When current fails, one spring must bring a throttle to a part-open rest position from either side. Distances y run along the throttle's shaft.

- A finger on the shaft's gear, at radius 14.8 to 17.2 mm, is pinched between the spring's two ends. Its sides stand 1.95 mm outside two radial lines 24 degrees apart.
- At rest both ends also lie on fixed ledges flush with the finger's sides. One starts at radius 18.1, with its floor at y 31.0 and a wall at radius 23.2; the other starts at radius 18.3 and reaches y 47.
- Opening carries one end 78 degrees away from the other; closing moves the other by 7.
- Torque: at least 0.25 N m at rest, at most 0.65 wide open.
- Room: round a post 20.8 mm across, in a well of 27.1 mm, y 31.0 to 45.8.
- Up to 140 °C; 200,000 a year.

A torsion spring with both legs bent outward does both jobs: each leg is lifted off its ledge in turn while the other stays put.

Spring steel wire of 1.7 mm on a 24 mm mean diameter, with 6.07 turns as fitted, has a rate of 185 N mm/rad. It is coiled short of that and wound up by 105 degrees at assembly, which gives 0.34 N m at rest. Wide open, 78 degrees more, it gives 0.59 N m at 1,220 MPa. It is stress relieved after coiling.

Opening tightens the coils to about 21.5 mm inside, still clear of the post. A pitch of 2.1 mm leaves 0.4 mm between turns, so they do not rub.

The legs turn outward on a 2.8 mm centre-line radius. They reach 22.3 and 21 mm from the axis, past the finger and well onto the ledges.

The part in CadQuery (millimetres):

```python
"""Return spring."""

import math

import cadquery as cq

WIRE = 1.7
COIL_R = 12
COILS = 6
COIL_PITCH = 2.1
COIL_Y = 31.85
LEG_R = 2.8
LEG_XS = (22.3, 21)
LEG_ANGLES = (-4, -28)
TURNS = COILS + (LEG_ANGLES[0] - LEG_ANGLES[1]) / 360


def leg_points(at, way, angle, reach):
    """The knee and the tip of the leg that leaves the coils at a point, and its way out."""
    out = cq.Vector(math.cos(math.radians(angle)), 0, math.sin(math.radians(angle)))
    knee = at + (way + out) * LEG_R
    return knee, knee + out * (reach - COIL_R - LEG_R), out


def spring_path():
    turns = TURNS / COILS
    turn = cq.Wire.makeHelix(COIL_PITCH, turns * COIL_PITCH, COIL_R).Edges()[0]
    place = cq.Location((0, COIL_Y, 0), (0, 1, 0), -LEG_ANGLES[0]) * cq.Location((0, 0, 0), (1, 0, 0), -90)
    coil = [
        turn.moved(place * cq.Location((0, 0, k * turns * COIL_PITCH), (0, 0, 1), k * turns * 360))
        for k in range(COILS)
    ]

    start, end = coil[0].startPoint(), coil[-1].endPoint()
    knee_0, tip_0, out_0 = leg_points(start, coil[0].tangentAt(0) * -1, LEG_ANGLES[0], LEG_XS[0])
    knee_1, tip_1, _ = leg_points(end, coil[-1].tangentAt(1), LEG_ANGLES[1], LEG_XS[1])

    edges = [
        cq.Edge.makeLine(tip_0, knee_0),
        cq.Edge.makeTangentArc(knee_0, out_0 * -1, start),
        *coil,
        cq.Edge.makeTangentArc(end, coil[-1].tangentAt(1), knee_1),
        cq.Edge.makeLine(knee_1, tip_1),
    ]
    return cq.Wire.assembleEdges(edges), tip_0, out_0 * -1


path, tip, way = spring_path()
result = (
    cq.Workplane(cq.Plane(origin=tip, normal=way))
    .circle(WIRE / 2)
    .sweep(path, transition="transformed")
)
```
